Hold a 14 kg battery pack down on its steel tray in a self-driving hospital cart. The pack is 170 mm wide, 300 long and 180 high; measured from the middle of its underside, two upright M5 studs stand on the tray 170 mm ahead and behind, and on the rear face sockets sit 55 mm to either side, the wider one 36 mm across, which must stay free. A sponge strip 36 mm wide and 6 thick goes on top of the pack and should be squeezed to about 4; full stops reach 2.5 m/s², the pack must come out with ordinary hand tools, and 300 a year are needed.

The studs lie in line with the pack's length, so one strap can run over the top from stud to stud. I fold it from 2 mm S235 strip, 40 wide: enough to back the 36 mm sponge, and 17 mm clear of the wider socket.

The top's underside is 184 above the tray. That squeezes the 6 mm sponge to 4, which holds the pack down without a tight height tolerance. The legs stand 1 mm off each end of the pack, so the strap drops on easily.

In a full stop the pack pushes with 14 x 2.5 = 35 N. Taken at half height by one leg as a plain cantilever, that is 3.2 N m on a 40 x 2 section, or 118 MPa, half the yield. The feet have 5.5 holes for the studs. Powder coating keeps the cut edges from rusting.

The part in build123d (millimetres):

```python
"""Battery strap."""

from build123d import *

BATTERY = (170, 300, 180)
TRAY_T = 2
TRAY_SCREW_Y = 170
PAD_GAP = 4
SIDES = (1, -1)  # ahead, behind
CLEAR = {3: 3.4, 4: 4.5, 5: 5.5, 6: 6.6, 8: 9}


def bores(places, d, depth, proud=0.0):
    """Round holes that go in at each place, against its z axis."""
    return [Solid.make_cylinder(d / 2, depth + proud, Plane(place * Pos(0, 0, -depth))) for place in places]


def bent(points, t, radius=None):
    """Section of a sheet t thick, folded along this middle line; the inside radius is t unless given."""
    with BuildSketch(mode=Mode.PRIVATE) as section:
        with BuildLine():
            FilletPolyline(*points, radius=(radius or t) + t / 2)
        trace(line_width=t)
    return Sketch([f if f.normal_at().Z > 0 else -f for f in section.sketch.clean().faces()])


t, wall = TRAY_T, BATTERY[1] / 2 + 1 + TRAY_T / 2
top = BATTERY[2] + PAD_GAP + t / 2
with BuildPart() as strap:
    with BuildSketch(Plane.YZ):
        add(bent([(-TRAY_SCREW_Y - 10, t / 2), (-wall, t / 2), (-wall, top), (wall, top), (wall, t / 2), (TRAY_SCREW_Y + 10, t / 2)], t))
    extrude(amount=20, both=True)
    add(bores([Pos(0, s * TRAY_SCREW_Y, t) for s in SIDES], CLEAR[5], t), mode=Mode.SUBTRACT)

result = strap.part
```
